A dancing toy robot shows its flashing eyes through this window in its head. Datum: mid-plane x 0, shell seam y 0 (front is −y), floor z 0; mm.

- Fill an opening cut straight along y. Its right half in (x,z), mirrored for the left: (0,151.6), (11,151), (21,149.5), (24.4,154.7), (34.4,147.4), (33.3,134), (16,129.7), (0,127.6); corners R0.6.
- Lie flush with the head: elliptical round z 142.5, half-height 33 and depth 38 at x 0, both falling on circular arcs to 16.8 at x ±48.
- The shell is ABS, 1.6 thick. Its four pegs, Ø2.4, point rearward: the one at (0,154.8) ends at y −27.5, (0,124.4) at y −22.8 and (±37.3,141) at y −17.4.
- Lamps at x ±16 stand on a board whose face is at y −17.2. Spread their light.
- Stay in place in a 0.85 m drop.
- 300,000 a year.

The window must glow evenly, sit flush and never fall out. I mould it in tinted clear ABS, which cements well to an ABS shell.

The back carries diamonds 5 by 6 mm. The wall swells from 1.5 mm at their corners to 2.3 mm at their points, so each diamond bends the light its own way and the lamps do not show as bare dots. The outer face simply continues the head's curve.

A flange reaches 1.6 mm past the opening, behind the shell, so the lens cannot leave forward. It is 1.45 mm thick and offers a hidden band for cement. Four round ears, 5.6 mm across, take the pegs in 2.5 mm holes. Each ear has a flat rear face, 2.4 mm short of its peg's end, so that the peg can be melted over squarely although the head curves. The edge that fills the opening leans 0.6° for the mould and leaves a narrow gap all round.

The part in build123d (millimetres):

```python
"""Visor."""

import functools
import math
from build123d import *

FRONT = -1
BOTH = (-1, 1)
WALL = 1.6
DRAFT, CORE_DRAFT = 1, 0.6  # degrees, on the skin and on hidden bosses and pockets
HEAD_Z, HEAD_HALF, HEAD_HIGH, HEAD_DEEP, HEAD_END = 142.5, 48, 33, 38, 16.8
VISOR = [(0, 151.6), (11, 151), (21, 149.5), (24.4, 154.7), (34.4, 147.4), (33.3, 134), (16, 129.7), (0, 127.6)]  # right half: x, z
FACET_W, FACET_H, FACET_ROOT, FACET_TIP = 5, 6, 1.5, 2.3  # a diamond, and the wall at its corners and its point
LENS_FLANGE, LENS_BACK = 1.6, 3.1
VISOR_PEGS = [(0, 154.8, -29.9), (0, 124.4, -25.2), *[(s * 37.3, 141, -19.8) for s in BOTH]]  # x, z, y of the seat
PEG_D = 2.4
LENS_EAR_D = 5.6


def tan(degrees):
    return math.tan(math.radians(degrees))


def polar(r, degrees):
    return r * math.cos(math.radians(degrees)), r * math.sin(math.radians(degrees))


def mirrored(half):
    """A whole outline from its right half."""
    return [*half, *[(-x, z) for x, z in reversed(half) if x]]


def moved_in(outline, gaps):
    """The corners of an outline whose edges are each moved in by their gap."""
    edges = list(zip(outline, [*outline[1:], outline[0]]))
    turn = math.copysign(1, sum((b[0] - a[0]) * (b[1] + a[1]) for a, b in edges))
    lines = []
    for (a, b), gap in zip(edges, gaps):
        n = Vector(b[1] - a[1], a[0] - b[0]).normalized() * turn
        lines.append((n.X, n.Y, n.X * a[0] + n.Y * a[1] + gap))
    return [((c * e - f * b) / (a * e - d * b), (a * f - d * c) / (a * e - d * b)) for (a, b, c), (d, e, f) in zip([lines[-1], *lines], lines)]


def grown(outline, by):
    return moved_in(outline, [-by] * len(outline))


def rod(at, y0, y1, d, taper=0):
    """A round along y, d across at y0, that narrows by taper degrees a side."""
    plane = Plane((at[0], y0, at[1]), x_dir=(0.6, 0, 0.8), z_dir=(0, y1 - y0, 0))
    if taper:
        return Solid.make_cone(d / 2, d / 2 - abs(y1 - y0) * tan(taper), abs(y1 - y0), plane)
    return Solid.make_cylinder(d / 2, abs(y1 - y0), plane)


def slab(outline, y0, y1, taper=0, r=0):
    """An outline in x and z, extruded along y from y0, with corners of radius r."""
    face = Face(Wire.make_polygon([(x, y0, z) for x, z in outline]))
    if r:
        face = face.fillet_2d(r, face.vertices())
    if face.normal_at().Y * (y1 - y0) < 0:
        face = -face
    return Solid.extrude_taper(face, (0, y1 - y0, 0), taper) if taper else Solid.extrude(face, (0, y1 - y0, 0))


def lofted(sections):
    """A loft through open curves, each closed by its chord."""
    wires = []
    for points in sections:
        curve = Edge.make_spline([Vector(p) for p in points], parameters=list(range(len(points))))
        wires.append(Wire([curve, Edge.make_line(points[-1], points[0])]))
    return Solid.make_loft(wires)


def barrel(x, middle, inset):
    """Half the head's height or depth at x: an arc from its middle to its ends at x ±48."""
    r = (HEAD_HALF**2 + (middle - HEAD_END) ** 2) / (2 * (middle - HEAD_END))
    return middle - r + math.sqrt((r - inset) ** 2 - x * x)


@functools.cache
def head(side, inset=0):
    """The front or rear half of the head, or its top half for side 0."""
    sections, reach = [], 93 + inset
    for x in [(HEAD_HALF - inset) * k / 3 for k in range(-3, 4)]:
        ring = [polar(1, side * 90 + reach * k / 6) for k in range(-6, 7)]
        ring = [(s * barrel(x, HEAD_DEEP, inset), c * barrel(x, HEAD_HIGH, inset)) for c, s in ring]
        sections.append([(x - (x / (HEAD_HALF - inset)) ** 5 * side * y * tan(DRAFT), y, HEAD_Z + z) for y, z in ring])
    return lofted(sections)


def head_y(x, z, inset):
    return -barrel(x, HEAD_DEEP, inset) * math.sqrt(1 - ((z - HEAD_Z) / barrel(x, HEAD_HIGH, inset)) ** 2)


def facets(depth, outline):
    """The core behind a lens: a field of low diamond pyramids on the skin."""
    xs, zs = zip(*outline)
    across, low, top = math.ceil(2 * max(xs) / FACET_W), math.floor(2 * min(zs) / FACET_H), math.ceil(2 * max(zs) / FACET_H)

    def node(i, j):
        x, z = i * FACET_W / 2, j * FACET_H / 2
        return x, depth(x, z, FACET_TIP if (i + j) % 2 else FACET_ROOT), z

    corners = []
    for i in range(-across, across):
        for j in range(low, top):
            cell = [(i, j), (i + 1, j), (i + 1, j + 1), (i, j + 1)]
            a, b, c, d = (node(*cell[(k + i + j) % 4]) for k in range(4))
            corners += [(a, b, c), (a, c, d)]
    rim = [(i, low) for i in range(-across, across)] + [(across, j) for j in range(low, top)] + [(i, top) for i in range(across, -across, -1)] + [(-across, j) for j in range(top, low, -1)]
    corners += [(node(*a), node(*b), (0, 200, sum(zs) / len(zs))) for a, b in zip(rim, [*rim[1:], rim[0]])]
    return Solid(Shell([Face(Wire.make_polygon(c)) for c in corners]))


half = VISOR
skin = head
depth = head_y
pegs = VISOR_PEGS

outline = mirrored(half)
with BuildPart() as part:
    add(slab(grown(outline, LENS_FLANGE), -12, -45, r=1))  # flange behind the shell
    add([rod((x, z), -12, -45, LENS_EAR_D) for x, z, y in pegs])
    add(skin(FRONT, WALL + 0.05), mode=Mode.INTERSECT)
    add(slab(grown(outline, -0.05), -20, -45, CORE_DRAFT, 0.8).intersect(skin(FRONT)))
    add(skin(FRONT, LENS_BACK).cut(*[rod((x, z), y, y - 9, LENS_EAR_D - 0.6, -CORE_DRAFT) for x, z, y in pegs]), mode=Mode.SUBTRACT)
    add(facets(depth, outline).intersect(slab(grown(outline, -1.6), -10, -45)), mode=Mode.SUBTRACT)
    add([rod((x, z), y + 1, -45, PEG_D + 0.1, -CORE_DRAFT) for x, z, y in pegs], mode=Mode.SUBTRACT)

result = part.part
```
